This is the front of a mains-powered laboratory machine, framing a drawer and, above it, a control panel. 1,500 a year. Datum: centre line, bench, and a plane 0.3 in front of the side panels' front edge; "forward" is towards the user.

- The case is 178 wide and starts 15 up. A brow behind ends 329 up, with 17.5 corner radii.
- A steel wall has its front face 12 forward, with 3.4 holes at x ±79.5, 305 up, and x ±70, 100 up.
- The drawer front is 144.8 x 79.8, centred 176.5 up, lower corners 8.9, its face 42.8 forward. It slides straight in and out with an even gap.
- The control panel is 145 wide, with upper corners 9.2 and its top edge 316.8 up. It leans back 8°, and its plane passes 243 up, 41.4 forward. Four of its bosses, at x ±64, 8 below and 45 above that point, end 11 behind the plane. A circuit board lies 13 behind it.
- Must resist ignition and alcohol wiping.

A curved front with two fitted neighbours suits injection moulding, and 1,500 a year carries the tool. Flame-retardant ABS suits the mains nearby. The wall is 3 mm, with about 1° of draft.

One opening 146 mm wide serves drawer and controls, leaving about 0.6 mm beside and below the drawer front. The face is bowed to a 300 mm radius and falls back towards the chin. A U-shaped rim therefore comes forward round the drawer, flush with its face, and fades into the surface.

Four cored bosses reach back to the steel wall, so the screws enter from behind and none shows. They are 6 mm across at the end, with a 2.3 mm pilot for 2.9 mm tapping screws.

Ledges 2 mm thick fill the space between the panel's bosses and the board. The same four screws then clamp board, bezel and panel together.

The model, in CadQuery:

```python
"""Bezel."""

import math
import cadquery as cq

WALL = 3
DRAFT = 1
BOSS_D = 6
PILOT_D = 2.3
WIDTH = 178
FLOOR_Z = 15
BEZEL_Z = 329
BEZEL_R = 17.5
EDGE_R = 1.5
FACE_Y, FACE_Z, FACE_R = -43, 212, 300  # crest and radius of the bowed face
CHIN = [(5, -28, 7.5), (40, -29, 6), (75, -30.5, 4.5), (110, -33.5, 2.5), (140, -36.7, 1.3), (175, -41, 0.3)]  # height, edge, crown
OPENING_W = 146
OPENING_Z = 136
OPENING_TOP = 317.5
OPENING_R = 9.5
DOOR_Y = -42.8
RIM = [(0, 2.5, 2.5), (2.5, 6, 8.5), (9.5, 12.5, 20)]  # depth, and spread beside and below the drawer front
BEZEL_BOSSES = [(79.5, 305, 13), (70, 100, 18)]  # x, z and depth of the hole
LEDGE_X, LEDGE_ZS, LEDGE = 58, (226, 294), 2  # seats of the control panel
KNOB_Z = 243
TILT = 8
KEYS_DOWN = 13
PANEL_SCREWS = [(x, y) for x in (-64, 64) for y in (-8, 45)]
WALL_Y = -12
SIDES = (-1, 1)


def face_y(z):
    return FACE_Y + FACE_R - math.sqrt(FACE_R**2 - (z - FACE_Z) ** 2)


PANEL_AT = cq.Plane(
    origin=(0, face_y(KNOB_Z), KNOB_Z),
    xDir=(1, 0, 0),
    normal=(0, -math.cos(math.radians(TILT)), math.sin(math.radians(TILT))),
)


def bosses(hollow, places, length, depth):
    """Leaves screw bosses standing in the hollow; each place is the middle of a boss's end."""
    front = cq.Vector(0, -1, 0)
    for place in places:
        end = cq.Vector(*place)
        boss = cq.Solid.makeCone(BOSS_D / 2, BOSS_D / 2 + length * math.tan(math.radians(DRAFT)), length, end, front)
        pilot = cq.Solid.makeCone(PILOT_D / 2, PILOT_D / 2 - depth * math.tan(math.radians(DRAFT / 2)), depth, end, front)
        hollow = hollow.cut(cq.Workplane(obj=boss)).union(cq.Workplane(obj=pilot))
    return hollow


def bezel_form(inset):
    """The bezel's outside, or with an inset its inside."""
    rows = CHIN + [(z, face_y(z), 0) for z in range(FACE_Z, BEZEL_Z + 30, 32)]
    x = WIDTH / 2 + 1
    sections = [
        cq.Workplane("XY", origin=(0, 0, z))
        .bezier([(-x, edge + inset), (0, edge + inset - 2 * crown), (x, edge + inset)])
        .lineTo(x, WALL)
        .lineTo(-x, WALL)
        .close()
        .val()
        for z, edge, crown in rows
    ]
    outline = (
        cq.Sketch()
        .rect(WIDTH - 2 * inset, BEZEL_Z - FLOOR_Z - 2 * inset)
        .vertices(">Y")
        .fillet(BEZEL_R - inset)
        .reset()
        .vertices("<Y")
        .fillet(1.5 if inset else 3)
        .reset()
    )
    block = (
        cq.Workplane("XZ", origin=(0, 0, (FLOOR_Z + BEZEL_Z) / 2))
        .placeSketch(outline)
        .extrude(WALL - FACE_Y, taper=DRAFT)
    )
    form = cq.Workplane(obj=cq.Solid.makeLoft(sections)).intersect(block)
    if not inset:
        form = form.faces("%BSPLINE").sort(lambda f: f.Area())[-1].edges().fillet(EDGE_R)
    # The rim round the drawer front fades into the face
    rim = []
    for depth, beside, below in RIM:
        height = FACE_Z - OPENING_Z + below - inset / 3
        wire = (
            cq.Workplane("XZ", origin=(0, DOOR_Y + depth + inset, FACE_Z - height / 2))
            .rect(OPENING_W + 2 * (beside - inset / 3), height)
            .val()
        )
        rim.append(wire.fillet2D(OPENING_R + beside, wire.Vertices()))
    return form.union(cq.Workplane(obj=cq.Solid.makeLoft(rim)))


def ledges(inner, outer, zs, down):
    """Two strips beside the controls, from the front to `down` behind the panel's plane."""
    strips = (
        cq.Workplane("XZ", origin=(0, FACE_Y - WALL, 0))
        .pushPoints([(s * (inner + outer) / 2, sum(zs) / 2) for s in SIDES])
        .rect(outer - inner, zs[1] - zs[0])
        .extrude(FACE_Y, taper=DRAFT)
    )
    return strips.intersect(cq.Workplane(PANEL_AT).workplane(offset=-down).rect(400, 400).extrude(100))


def bezel_body():
    opening = (
        cq.Workplane("XZ", origin=(0, FACE_Y - 1, (OPENING_Z + OPENING_TOP) / 2))
        .placeSketch(cq.Sketch().rect(OPENING_W, OPENING_TOP - OPENING_Z).vertices().fillet(OPENING_R).reset())
        .extrude(FACE_Y, taper=0.6)
    )
    seats = (
        cq.Workplane(PANEL_AT)
        .workplane(offset=LEDGE - KEYS_DOWN)
        .pushPoints([(s * OPENING_W / 2, (LEDGE_ZS[0] + LEDGE_ZS[1]) / 2 - KNOB_Z) for s in SIDES])
        .rect(OPENING_W - 2 * LEDGE_X + 6, LEDGE_ZS[1] - LEDGE_ZS[0] + 12)
        .extrude(-2 * LEDGE)
    )
    body = bezel_form(0).cut(opening.cut(seats))
    for x, y in PANEL_SCREWS:
        middle = PANEL_AT.toWorldCoords((x, y, LEDGE / 2 - KEYS_DOWN)).toTuple()
        body = body.cut(cq.Workplane("XZ", origin=middle).circle(2).extrude(2 * LEDGE, both=True))
    return body


def bezel_hollow():
    hollow = bezel_form(WALL).cut(ledges(LEDGE_X, OPENING_W / 2 + 2.2, LEDGE_ZS, KEYS_DOWN))
    for x, z, depth in BEZEL_BOSSES:
        hollow = bosses(hollow, [(s * x, WALL_Y, z) for s in SIDES], depth + 4, depth)
    return hollow


body = bezel_body()
hollow = bezel_hollow()

result = body.cut(hollow)
```
